The cutting drum's body slides up onto an output shaft and carries welded pick holders. Depths are below the shaft's shoulder, which takes its thrust.

- Shaft: shoulder 229.85 mm across; round, 205.7 mm, to 15 mm; then four flats, 130 and 160 mm apart, with corners turned to 176 mm, to 210 mm.
- Grooves for four M20 x 180 cross screws run across the two flats that lie 160 mm apart, with their axes in the plane of the flat, at 99.5 and 181.5 mm.
- A solid nose is welded on at 249 mm: 234 mm across there, with a 193.7 mm spigot 25 mm long.
- Holder feet are hollowed to a radius of 122.5 mm. From 194 mm down they lean in by 5 degrees.
- Loads: 9.4 kNm of torque, 80 kN upward, 42 kN sideways at 400 mm.
- Must come off on site, in rock dust and mud.
- 100 a year.

Holders and nose are welded on, so I choose S355, turned from hollow bar. The outside is 245 mm to match the holders' feet, straight for 187 mm and then tapered by 5 degrees.

A 206 mm bore centres the drum. Below it, a socket of 130.3 x 160.3 mm is milled only to 96 mm, where the cutter still reaches; its corners are rounded for the tool. With 76 mm of flats in contact, 9.4 kNm gives about 40 MPa near the corners. Deeper down, a 176.3 mm round bore guides the shaft's corners.

The cross holes are 21 mm, at 100 and 182 mm: 0.5 mm lower than the grooves, so the screws rest on the grooves while the drum touches its shoulder, and their clamping holds it there. Spot faces 154 mm apart seat heads and nuts. The holes break into the guide bore with a thin edge, which I accept.

The lower end has a 194 mm bore for the nose's spigot and an 18 mm weld bevel, which leaves a 2 mm land.

CAD program (CadQuery, mm):

```python
"""Drum."""

from math import radians, tan
import cadquery as cq

LEAD = 2
DRIVE_T = 130
DRIVE_W = 160
DRIVE_D = 176
CENTRING_D = 206
CENTRING_L = 15
DRUM_D = 245
DRUM_STRAIGHT = 187
DRUM_L = 249
TAPER = 5
SEAM_BEVEL = 18  # down to a land of 2, backed by the nose's spigot; the weld fills it and is ground flush before the holders go on
SOCKET_PLAY, SOCKET_D, SOCKET_R, SOCKET_LEAD, SOCKET_END = 0.3, 183, 10.5, 4, 96  # below the socket, a round bore guides the shaft's corners
NOSE_SPIGOT_D = 194
NOSE_SPIGOT_H = 25
CROSS_ROWS = (100, 182)
CROSS_HOLE = 21
CROSS_SEAT = 77
CROSS_SEAT_D = 44
SEAM_D = DRUM_D - 2 * (DRUM_L - DRUM_STRAIGHT) * tan(radians(TAPER))
CROSS_SCREWS = [(side * DRIVE_W / 2, -row) for row in CROSS_ROWS for side in (-1, 1)]

drum = (
    cq.Workplane("XZ")
    .polyline([
        (0, -DRUM_L),
        (SEAM_D / 2, -DRUM_L),
        (DRUM_D / 2, -DRUM_STRAIGHT),
        (DRUM_D / 2, 0),
        (CENTRING_D / 2, 0),
        (CENTRING_D / 2, -CENTRING_L - 1),
        (0, -CENTRING_L - 1),
    ])
    .close()
    .revolve(360, (0, 0, 0), (0, 1, 0))
)
drum = drum.faces("<Z").edges().chamfer(SEAM_BEVEL)
drum = drum.faces(">Z").edges(cq.selectors.RadiusNthSelector(0)).chamfer(LEAD)

nose_bore = cq.Workplane("XY", origin=(0, 0, -DRUM_L)).circle(NOSE_SPIGOT_D / 2).extrude(NOSE_SPIGOT_H + 1)
drum = drum.cut(nose_bore)

socket = (
    cq.Workplane("XY")
    .rect(DRIVE_T + SOCKET_PLAY, DRIVE_W + SOCKET_PLAY)
    .extrude(-(SOCKET_END + 1))
    .intersect(cq.Workplane("XY").circle(SOCKET_D / 2).extrude(-(SOCKET_END + 1)))
    .edges("|Z")
    .fillet(SOCKET_R)
)
drum = drum.cut(socket)
drum = (
    drum.faces("|Z")
    .faces(">Z[-2]")
    .wires(cq.selectors.LengthNthSelector(0))
    .edges()
    .chamfer(SOCKET_LEAD)
)

guide_bore = (
    cq.Workplane("XY", origin=(0, 0, -DRUM_L))
    .circle((DRIVE_D + SOCKET_PLAY) / 2)
    .extrude(DRUM_L - SOCKET_END)
)
drum = drum.cut(guide_bore)

seats = (
    cq.Workplane("YZ")
    .workplane(offset=CROSS_SEAT)
    .pushPoints(CROSS_SCREWS)
    .circle(CROSS_SEAT_D / 2)
    .extrude(DRUM_D / 2 - CROSS_SEAT)
)
cross_holes = (
    cq.Workplane("YZ")
    .pushPoints(CROSS_SCREWS)
    .circle(CROSS_HOLE / 2)
    .extrude(DRUM_D / 2, both=True)
)
drum = drum.cut(seats).cut(seats.mirror("YZ")).cut(cross_holes)

result = drum
```
